A motor's front bearing sits in a flange and has to be clamped there from the inside. The part that does it is hidden once the motor is closed.

- Bearing: 62 mm outside, 16 mm wide with a tolerance of 0 to -0.12 mm. Only its outer ring, which starts at 52 mm diameter, may be touched.
- The flange's boss ends 14.3 mm behind the bearing's front face, so the bearing stands out 1.58 to 1.70 mm.
- Three M5 screws come through the flange at 43.5 mm radius, 120° apart. Nobody can reach their ends; they reach 3.5 mm behind the bearing.
- A 38 mm shaft shoulder turns inside.
- Beyond 35 mm radius, fixed parts begin 5.5 mm behind the bearing. The frame's bore, 110 mm wide, surrounds the plate.
- Thrust from the shaft is 340 N, away from the flange.
- 10,000 a year. The narrowest bearing must be clamped too.

Since nobody can hold a nut behind the flange, the plate itself carries the threads. Five millimetres of S235 gives each M5 screw one diameter of thread. The thrust adds only 340 / 3 = 113 N to each.

The outline is blanked: a 76 mm disc with three lobes of 8.5 mm radius round the screws. The lobes reach 43.5 + 8.5 = 52 mm from the axis, 3 mm short of the frame. A plain round plate would carry unused metal between them.

A seat 62.4 mm wide and 1.5 mm deep takes the bearing's end. Its depth is held to ±0.03 mm. The narrowest bearing stands out 1.58 mm, so at least 1.58 - 1.53 = 0.05 mm stays open between plate and boss, and the clamp closes on the bearing if the flange's 14.3 mm keeps within that. Blanking cannot hold that depth, so the seat is milled in the same set-up as the tapped holes.

The 55 mm bore clears the shaft and the inner ring and leaves 3.5 mm of the outer ring covered. The ring's rounded corner takes about 1 mm of that, so the contact is some 2.5 mm wide. Zinc plating protects the steel.

The part in FreeCAD (millimetres):

```python
"""Bearing retainer.

z = 0 is the face away from the flange. The seat opens upward, toward the flange; its floor, at z = 3.5, meets the bearing's rear face.
"""

import math
import FreeCAD as App
import Part
from FreeCAD import Vector

FACE_SCREW_R = 43.5
FACE_SCREW_ANGLES = (30, 150, 270)
RETAINER_R, RETAINER_BORE, RETAINER_LOBE_R, RETAINER_T = 38, 55, 8.5, 5
RETAINER_SEAT_D = 62.4
RETAINER_SEAT_DEPTH = 1.5
FILLET_R = 6


def polar(r, angle):
    return Vector(r * math.cos(math.radians(angle)), r * math.sin(math.radians(angle)), 0)


def retainer_profile():
    # Each fillet's centre lies FILLET_R outside both the disc and the lobe
    center_r = RETAINER_R + FILLET_R
    center_to_lobe = RETAINER_LOBE_R + FILLET_R
    spread = math.degrees(math.acos(
        (center_r**2 + FACE_SCREW_R**2 - center_to_lobe**2) / (2 * center_r * FACE_SCREW_R)))

    def fillet_points(lobe, angle):
        """Points on the disc, at mid-arc and on the lobe."""
        center = polar(center_r, angle)
        on_disc = polar(RETAINER_R, angle)
        on_lobe = lobe + (center - lobe) * (RETAINER_LOBE_R / center_to_lobe)
        inward = (on_disc + on_lobe) * 0.5 - center
        middle = center + inward * (FILLET_R / inward.Length)
        return on_disc, middle, on_lobe

    edges = []
    for a in FACE_SCREW_ANGLES:
        lobe = polar(FACE_SCREW_R, a)
        d1, m1, l1 = fillet_points(lobe, a - spread)
        d2, m2, l2 = fillet_points(lobe, a + spread)
        edges += [
            Part.Arc(d1, m1, l1).toShape(),
            Part.Arc(l1, polar(FACE_SCREW_R + RETAINER_LOBE_R, a), l2).toShape(),
            Part.Arc(l2, m2, d2).toShape(),
            Part.Arc(d2, polar(RETAINER_R, a + 60), polar(RETAINER_R, a + 120 - spread)).toShape(),
        ]
    return Part.Face(Part.Wire(edges))


retainer = retainer_profile().extrude(Vector(0, 0, RETAINER_T))
retainer = retainer.cut(Part.makeCylinder(RETAINER_BORE / 2, RETAINER_T + 2, Vector(0, 0, -1)))
for a in FACE_SCREW_ANGLES:
    retainer = retainer.cut(
        Part.makeCylinder(5 / 2, RETAINER_T + 2, polar(FACE_SCREW_R, a) + Vector(0, 0, -1)))  # M5
retainer = retainer.cut(
    Part.makeCylinder(RETAINER_SEAT_D / 2, RETAINER_SEAT_DEPTH + 1,
                      Vector(0, 0, RETAINER_T - RETAINER_SEAT_DEPTH)))

result = retainer
Part.show(result)
```
